The link between shoulder and elbow of a welding robot; 400 a year. Datum: shoulder axis, x forward, z toward the elbow, depth outboard from the shoulder reducer's output face.

- Shoulder output: 122 mm pilot, eight M12 on 96 mm, 8 mm dowel.
- Elbow output: z 600, depth 54; 98 mm pilot, six M10 on 70 mm, 8 mm dowel.
- Both reducers need a sealed grease outlet at their centre, reached from outboard.
- Drive torque peaks at 1,500 N m.
- End stops: a 63 mm buffer strikes the front edge at z 150, depth 59. Another strikes behind the hub at x −109, z 63, 6 mm inboard, square to the radius. Each gives 35 kN.
- The elbow's end stops, two 30 mm buffers, strike the front edge at x 80, z 498 and the rear edge at x −38, z 477, both at depth 46. The elbow's drive peaks at 412 N m.
- The elbow's inductive safety switch, with 8 mm reach and its face at depth 12, must see metal from x −38, z 467 forward.
- An M6 earth screw on a bare spot at (4, 90), outboard.
- An 18 mm harness runs up the arm, clipped near z 88 and 500. Hose saddles need M5 threads 68 mm apart at z 240 and 335.
- 10 mm setting pins enter from inboard at (64, 117) and (38, 485).
- Keep it light.

A closed box is the stiffest light shape between two offset faces, and a cored sand casting in A356-T6 gives it without joints. The box is 78 mm deep with 10 mm side walls, and tapers from a 92 mm radius at the hub to 78 mm at the head.

Screw plates of 24 and 18 mm back the two outputs, sunk in wells so that a socket key and the grease outlets are reached from outboard. Two windows in each side carry the core and let the sand out. The harness goes in and out by the outer pair and runs protected inside.

The front wall grows from about 11 mm near the head to nearly 20 mm by the hub, because the forward buffer strikes there. The rear buffer meets an ear whose root runs into the hub's boss. Its root fillet is the most stressed place, so a run-on test has to prove it.

The lug for the lower setting pin has its upper front corner at x 74, which leaves 4 mm of metal in front of the hole's mouth. With the corner at x 68 the lug's draft would leave 1.6 mm, and a sand casting can be out by that much.

CAD program (CadQuery, mm):

```python
"""Lower arm. Its y points inboard from the shoulder reducer's mounting face: the output face lies at y = -50, and a depth d at y = -50 - d."""

import math
import cadquery as cq

ARM_LENGTH = 600
SHOULDER_RANGE = (-75, 135)
OVERRUN = 3  # degrees from each of these limits to its buffer
STOCK = 3  # machining stock on castings
DRAFT = 1.5
LEAD_IN = 0.5
PITCH = {3: 0.5, 4: 0.7, 5: 0.8, 6: 1, 8: 1.25, 10: 1.5, 12: 1.75, 16: 2, 18: 1, 25: 1.5}
TAP_DRILL = {3: 2.5, 4: 3.3, 5: 4.2, 6: 5, 8: 6.8, 10: 8.5, 12: 10.2, 16: 14, 18: 17, 25: 23.5}
CLEARANCE = {3: 3.4, 4: 4.5, 5: 5.5, 6: 6.6, 8: 9, 10: 11, 12: 13.5, 16: 18}
CENTRE = [(0, 0)]
TOOLING_D = 8.5  # holes that hold a large casting on its fixture
WAY = {"+Y": 1, "-Y": -1}


def polar(r, angle, centre=(0, 0)):
    return centre[0] + r * math.cos(math.radians(angle)), centre[1] + r * math.sin(math.radians(angle))


def swung(point, angle):
    """Where a point lies after its link has turned by that angle."""
    return polar(math.hypot(*point), math.degrees(math.atan2(point[1], point[0])) - angle)


def ring(count, circle, start=0, centre=(0, 0)):
    return [polar(circle / 2, start + 360 * k / count, centre) for k in range(count)]


def grid(us, vs):
    return [(u, v) for u in us for v in vs]


def rect(u0, u1, v0, v1, r=0):
    return [(u0, v0, r), (u1, v0, r), (u1, v1, r), (u0, v1, r)]


def disc(d, centre=(0, 0)):
    r = d / 2
    return rect(centre[0] - r, centre[0] + r, centre[1] - r, centre[1] + r, r)


def tangent(point, centre, r, way):
    """The angle at which a line from the point touches the circle, to run on (1) or come off (-1) anticlockwise."""
    du, dv = point[0] - centre[0], point[1] - centre[1]
    return math.degrees(math.atan2(dv, du) + way * math.acos(r / math.hypot(du, dv)))


def sweep_round(centre, r, first, last):
    """Corners that give an anticlockwise arc between two angles."""
    quarter = (last - first) % 360 / 4
    return [(*polar(r / math.cos(math.radians(quarter)), first + k * quarter, centre), r) for k in (1, 3)]


def bends_of(corners):
    """Each corner (u, v, radius) with the directions that enter and leave it, and its angle."""
    points = [cq.Vector(c[0], c[1], 0) for c in corners]
    for k, corner in enumerate(corners):
        into, out = (points[k] - points[k - 1]).normalized(), (points[(k + 1) % len(points)] - points[k]).normalized()
        yield points[k], corner[2] if len(corner) > 2 else 0, into, out, math.atan2(into.cross(out).z, into.dot(out))


def inset(corners, by):
    """An anticlockwise outline, moved inward."""
    moved = []
    for point, r, into, out, angle in bends_of(corners):
        point = point + cq.Vector(-into.y - out.y, into.x + out.x, 0) * (by / (1 + math.cos(angle)))
        moved.append((point.x, point.y, r and max(r - math.copysign(1, angle) * by, 2)))
    return moved


def outline(corners, level=0):
    """The face inside a polygon with rounded corners."""
    def place(p):
        return cq.Vector(p.x, level, p.y)

    turns = []
    for point, r, into, out, angle in bends_of(corners):
        cut_back = r * math.tan(abs(angle) / 2)
        crest = point + (out - into).normalized() * (r / math.cos(angle / 2) - r) if r else point
        turns.append((point - into * cut_back, crest, point + out * cut_back))
    edges = []
    for (start, crest, end), following in zip(turns, turns[1:] + turns[:1]):
        if (end - start).Length > 1e-6:
            edges.append(cq.Edge.makeThreePointArc(place(start), place(crest), place(end)))
        if (following[0] - end).Length > 1e-5:
            edges.append(cq.Edge.makeLine(place(end), place(following[0])))
    return cq.Face.makeFromWires(cq.Wire.assembleEdges(edges))


def prism(side, level, corners, height, draft, edge=0):
    """An outline extruded out of that side, with draft and a radius round its top."""
    foot = outline(corners, level)
    top = outline(inset(corners, height * math.tan(math.radians(draft))), level).translate(cq.Vector(0, WAY[side] * height, 0))
    solid = cq.Solid.makeLoft([foot.outerWire(), top.outerWire()], True)
    return solid.fillet(edge, solid.faces(">Y" if side == "+Y" else "<Y").Edges()) if edge else solid


def parted(level, corners, above, below, edge=0, draft=DRAFT):
    """Both halves of a cast body, drafted away from its parting."""
    return [prism("+Y", level, corners, above, draft, edge), prism("-Y", level, corners, below, draft, edge)]


def turned(profile, centre=(0, 0)):
    """A profile of (radius, level, corner radius) revolved about an axis along y."""
    solid = cq.Solid.revolve(outline(profile), 360, cq.Vector(0, 0, 0), cq.Vector(0, 0, 1))
    return solid.moved(cq.Location(cq.Plane((centre[0], 0, centre[1]), (1, 0, 0), (0, 1, 0))))


def group(solids):
    return cq.Workplane().newObject(solids)


def blended(body, solids, radius):
    """Adds bosses, pads or lugs and rounds the inside corners that they leave."""
    added = group(solids)
    before = cq.Compound.makeCompound(body.edges().vals() + added.edges().vals())

    def is_new(edge):
        return cq.Vertex.makeVertex(*edge.positionAt(0.5).toTuple()).distance(before) > 0.002

    return body.union(added).edges().filter(is_new).fillet(radius)


def round_tools(side, level, at, profile):
    """A tool at each point of a face, from a profile of (radius, height over the face)."""
    placed = [(r, level + WAY[side] * height) for r, height in profile]
    return [turned(placed, point) for point in at]


def pocketed(side, level, corners, depth, over=0):
    floor = outline(corners, level - WAY[side] * depth)
    return [cq.Solid.extrudeLinear(floor, cq.Vector(0, WAY[side] * (depth + over), 0))]


def bored(side, level, at, d, depth, over=0):
    """A round pocket or a plain hole."""
    r = d / 2
    return round_tools(side, level, at, [(0, over), (r, over), (r, -depth), (0, -depth)])


def fitted(side, level, at, d, depth):
    """A round pocket that is finished to H7 and has a lead-in."""
    r = d / 2
    return round_tools(side, level, at, [(0, 0), (r + LEAD_IN, 0), (r, -LEAD_IN), (r, -depth), (0, -depth)])


def piloted(side, level, at, d, depth, pilot_d, drill_depth, over=0):
    """A blind hole over the deeper hole of its drill."""
    r, pilot = d / 2, pilot_d / 2
    return round_tools(side, level, at, [
        (0, over), (r, over), (r, -depth), (pilot, -depth), (pilot, -drill_depth),
        (0, -drill_depth - pilot * math.tan(math.radians(20)))])


def tapped(side, level, at, size, depth, over=0):
    return piloted(side, level, at, size, depth, TAP_DRILL[size], depth + 3 * PITCH[size], over)


def reamed(side, level, at, d, depth):
    return piloted(side, level, at, d, depth, d - 0.2, depth + 1.5)


# Cycloidal reducers
LARGE = {"pilot": 154, "out": 50, "out_d": 122, "out_circle": 96, "out_screws": 8}
SMALL = {"pilot": 124, "out": 47, "out_d": 98, "out_circle": 70, "out_screws": 6}
OUTLET_SCREW = 8
O_RING_CORD, O_RING_GROOVE = 2.5, (2, 3.4)  # squeezed by a fifth
OUTPUT_RING = 40  # bore of the O-ring that shuts the carrier's centre against the link
OUTPUT_DOWEL, OUTPUT_DOWEL_DEPTH = 8, 12


def output_holes(unit, centre=(0, 0)):
    return ring(unit["out_screws"], unit["out_circle"], 0, centre)


def output_dowel(unit, centre=(0, 0)):
    """The place of the dowel that clocks a reducer's output, between two of its screws"""
    return [polar(unit["out_circle"] / 2, 180 / unit["out_screws"], centre)]


def output_ring_seat(side, level, at=CENTRE):
    return bored(side, level, at, OUTPUT_RING + 2 * O_RING_CORD, O_RING_GROOVE[0])


LARGE_BUFFER_HEIGHT = 50


def earth_boss(side, level, at):
    """A cast boss for an earth lug, which is faced down to that level and left bare"""
    return prism(side, level - 2 * WAY[side], disc(16, at), 2 + STOCK, 5)


def dowel_hole(side, level, at):
    """The link's hole for the dowel of a cycloidal reducer."""
    return reamed(side, level, at, OUTPUT_DOWEL, OUTPUT_DOWEL_DEPTH + 1)


PILOT_DEPTH = 3
SETTING_PIN, SHOULDER_SETTING, ELBOW_SETTING, SHOULDER_PIN_AT, ELBOW_PIN_AT = 10, -54, 75, (-57, 120), (121, 7)
HUB_R, HEAD_R = 92, 78  # of the lower arm
ARM_TAPER = math.degrees(math.asin((HUB_R - HEAD_R) / ARM_LENGTH))
REAR_BUFFER = (33, -125)
REAR_LEAN = 36
ARM_INNER, ARM_PARTING, ARM_OUTER, ARM_WALL = -70, -114, -148, 10
HUB_PLATE, HEAD_PLATE = 24, 18
ELBOW_FACE_Y = -57
HUB_Y, HEAD_Y = -LARGE["out"], ELBOW_FACE_Y - SMALL["out"]
ELBOW_AT = (0, ARM_LENGTH)
WAIST_LOW, WAIST_HIGH = (-30, 175, 260), (-27, 478, 120)  # the hollow rear edge
ARM_OUTLINE = [*sweep_round((0, 0), HUB_R, tangent(WAIST_LOW, (0, 0), HUB_R, 1), ARM_TAPER),
               *sweep_round(ELBOW_AT, HEAD_R, ARM_TAPER, tangent(WAIST_HIGH, ELBOW_AT, HEAD_R, -1)), WAIST_HIGH, WAIST_LOW]
INNER_WINDOWS = [rect(-2, 50, z - 38, z + 38, 20) for z in (226, 398)]
OUTER_WINDOWS = [rect(x - 21, x + 21, z - 45, z + 45, 20) for x, z in ((45, 150), (51, 425))]
CLAMP_LEVELS, CLAMP_X, CLAMP_SPAN, CLAMP_Y = (240, 335), 24, 68, ARM_OUTER - 2
CLAMP_SCREWS = grid((CLAMP_X - CLAMP_SPAN / 2, CLAMP_X + CLAMP_SPAN / 2), CLAMP_LEVELS)
CLIP_X = 52
CLIP_LEVELS = (88, 500)
CLIP_REACH = 18
UPPER_CLIP_X, UPPER_CLIP_LEAN = 38, 15
CLIPS = [((CLIP_X, CLIP_LEVELS[0]), 0), ((UPPER_CLIP_X, CLIP_LEVELS[1]), UPPER_CLIP_LEAN)]
CLIP_SCREWS = [polar(CLIP_REACH, 180 + lean, at) for at, lean in CLIPS]
ARM_BOND_AT, ARM_BOND_Y = (4, 90), ARM_OUTER - 1
ARM_LUG_Y, BAND_PAD_Y = -32, -64
EAR_FACE, EAR_Y = REAR_BUFFER[0] - LARGE_BUFFER_HEIGHT + 3.7, -13
ARM_EAR = [(EAR_FACE, -157, 6), (EAR_FACE, -50, 6), (-40, -36, 10), (-92, -82, 20), (-38, -153, 12)]
EAR_RING = [(40, ARM_OUTER), (170, ARM_OUTER), (170, -58), (143, -24, 10), (142, EAR_Y), (97, EAR_Y), (96, HUB_Y, 12), (40, HUB_Y)]
ARM_PINS = [swung(SHOULDER_PIN_AT, -SHOULDER_SETTING), tuple(a + b for a, b in zip(ELBOW_AT, swung(ELBOW_PIN_AT, ELBOW_SETTING)))]
ARM_CUTS = [
    bored("+Y", HUB_Y + PILOT_DEPTH, CENTRE, 2 * HUB_R - 30, 0, STOCK + 1),  # shoulder face
    fitted("+Y", HUB_Y + PILOT_DEPTH, CENTRE, LARGE["out_d"], PILOT_DEPTH),  # shoulder output pilot
    bored("+Y", HEAD_Y + PILOT_DEPTH, [ELBOW_AT], SMALL["pilot"] + 6, 0, STOCK + 1),  # elbow face
    fitted("+Y", HEAD_Y + PILOT_DEPTH, [ELBOW_AT], SMALL["out_d"], PILOT_DEPTH),  # elbow output pilot
    output_ring_seat("+Y", HUB_Y),
    output_ring_seat("+Y", HEAD_Y, [ELBOW_AT]),
    dowel_hole("+Y", HUB_Y, output_dowel(LARGE)),
    dowel_hole("+Y", HEAD_Y, output_dowel(SMALL, ELBOW_AT)),
    *(reamed("+Y", y, [at], SETTING_PIN, 10) for y, at in zip((ARM_LUG_Y, BAND_PAD_Y), ARM_PINS)),  # setting pins
    bored("-Y", ARM_BOND_Y, [ARM_BOND_AT], 20, 0, STOCK + 1),  # earth spot
    tapped("-Y", ARM_BOND_Y, [ARM_BOND_AT], 6, 12),  # earth screw
    bored("-Y", HUB_Y - HUB_PLATE, CENTRE, 2 * HUB_R - 60, 0, STOCK),  # shoulder screw seats
    bored("-Y", HEAD_Y - HEAD_PLATE, [ELBOW_AT], 2 * HEAD_R - 64, 0, STOCK),  # elbow screw seats
    *(pocketed("-Y", CLAMP_Y, rect(CLAMP_X - 46, CLAMP_X + 46, z - 14, z + 14, 6), 0, STOCK) for z in CLAMP_LEVELS),  # clamp pads
    pocketed("-Y", ARM_PARTING - 21, rect(HUB_R - 1, HUB_R + 19, 378, 452, 10), 41)]  # front pad
ARM_TOOLING = [(10, 202), (38, 208), (8, 420)]
ARM_JIG = [
    bored("-Y", ARM_OUTER, ARM_TOOLING, TOOLING_D, ARM_WALL),  # tooling holes
    bored("+Y", HUB_Y, output_holes(LARGE), CLEARANCE[12], HUB_PLATE + 2, PILOT_DEPTH + STOCK),  # shoulder output screws
    bored("+Y", HEAD_Y, output_holes(SMALL, ELBOW_AT), CLEARANCE[10], HEAD_PLATE + 2, PILOT_DEPTH + STOCK),  # elbow output screws
    *(cut for y, plate, at in ((HUB_Y, HUB_PLATE, CENTRE), (HEAD_Y, HEAD_PLATE, [ELBOW_AT])) for cut in (
        bored("+Y", y, at, TAP_DRILL[OUTLET_SCREW], plate + 2, PILOT_DEPTH + STOCK),  # grease outlet
        tapped("-Y", y - plate, at, OUTLET_SCREW, 11, 2))),  # outlet screw
    tapped("-Y", ARM_OUTER, CLIP_SCREWS, 5, 10),  # clip screws
    bored("-Y", CLAMP_Y, CLAMP_SCREWS, 5, ARM_WALL + 2, 2)]  # clamp screws, tapped through


def screw_well(centre=(0, 0), r=HUB_R - 15, seat_y=HUB_Y - HUB_PLATE):
    """The recess in which a circle of output screws lies; the shoulder's, if no other is named."""
    return prism("+Y", ARM_OUTER, disc(2 * r, centre), seat_y - 2 - ARM_OUTER, 3, 6)


def arm_body():
    step = HEAD_Y + 1
    arm = cq.Workplane(obj=prism("+Y", ARM_PARTING, ARM_OUTLINE, ARM_INNER - ARM_PARTING, 2, 12).clean())
    arm = blended(arm, [prism("+Y", ARM_PARTING, rect(-38, 78, 455, 492, 8), ARM_INNER + 3 - ARM_PARTING, 2, 4)], 3)  # band under the head
    arm = arm.union(prism("-Y", ARM_PARTING, ARM_OUTLINE, ARM_PARTING - ARM_OUTER, 2, 11))
    arm = arm.union(prism("+Y", ARM_INNER - 2, rect(24, 52, 466, 494, 4), BAND_PAD_Y + 2 - ARM_INNER, 5))  # pad on the band
    arm = blended(arm, parted(ARM_PARTING, rect(70, 92, 388, 442, 6), 18, 20, 3), 5)  # pad on the front edge
    arm = arm.cut(turned([(0, step), (102, step, 8), (110, -40), (0, -40)], ELBOW_AT))
    arm = arm.union(prism("+Y", step - 2, disc(SMALL["pilot"], ELBOW_AT), 2 + PILOT_DEPTH + STOCK - 1, 5))
    arm = arm.union(turned([(0, ARM_INNER - 5), (79, ARM_INNER - 5), (79, ARM_INNER), (74, ARM_INNER, 4),
                            (71, HUB_Y + PILOT_DEPTH + STOCK), (0, HUB_Y + PILOT_DEPTH + STOCK)]))
    # lug beside the hub, with 4 mm in front of the pin's hole after draft
    arm = blended(arm, [prism("+Y", ARM_INNER - 8, [(38, 108, 5), (76, 96, 5), (74, 146, 6)], ARM_LUG_Y + 8 - ARM_INNER, 3, 2.5)], 5)
    ear = [(*swung((x, z), REAR_LEAN + OVERRUN - SHOULDER_RANGE[0]), r) for x, z, r in ARM_EAR]
    ear_ring = turned(EAR_RING)
    arm = blended(arm, [half.intersect(ear_ring).clean() for half in parted(ARM_PARTING, ear, EAR_Y - 0.5 - ARM_PARTING, 20, 2, 2)], 3)
    arm = blended(arm, [prism("-Y", ARM_OUTER + 6, rect(CLAMP_X - 42, CLAMP_X + 42, z - 12, z + 12, 6), 10, 4) for z in CLAMP_LEVELS], 3)
    arm = arm.union(earth_boss("-Y", ARM_BOND_Y, ARM_BOND_AT))
    return arm.cut(screw_well(ELBOW_AT, HEAD_R - 18, HEAD_Y - HEAD_PLATE))


def arm_hollow(beyond=6):
    inside = [(-42, 98, 8), (70, 98, 8), (70, 484, 8), (-17, 484, 8), (-20, 180, 260)]  # the front wall thickens toward the hub, where the forward stop meets it
    upper, lower = parted(ARM_PARTING, inside, ARM_INNER - ARM_WALL - ARM_PARTING, ARM_PARTING - ARM_OUTER - ARM_WALL, 5, 2)
    return (
        cq.Workplane(obj=upper)
        .union(lower)
        .union(group([prism("+Y", ARM_INNER - 20, window, 20 + beyond, 2) for window in INNER_WINDOWS]))
        .union(group([prism("-Y", ARM_OUTER + 20, window, 20 + beyond, 2) for window in OUTER_WINDOWS]))
    )


casting = arm_body().cut(arm_hollow()).cut(screw_well())
cuts = ARM_JIG + ARM_CUTS

result = casting.cut(group([solid for cut in cuts for solid in cut]))
```
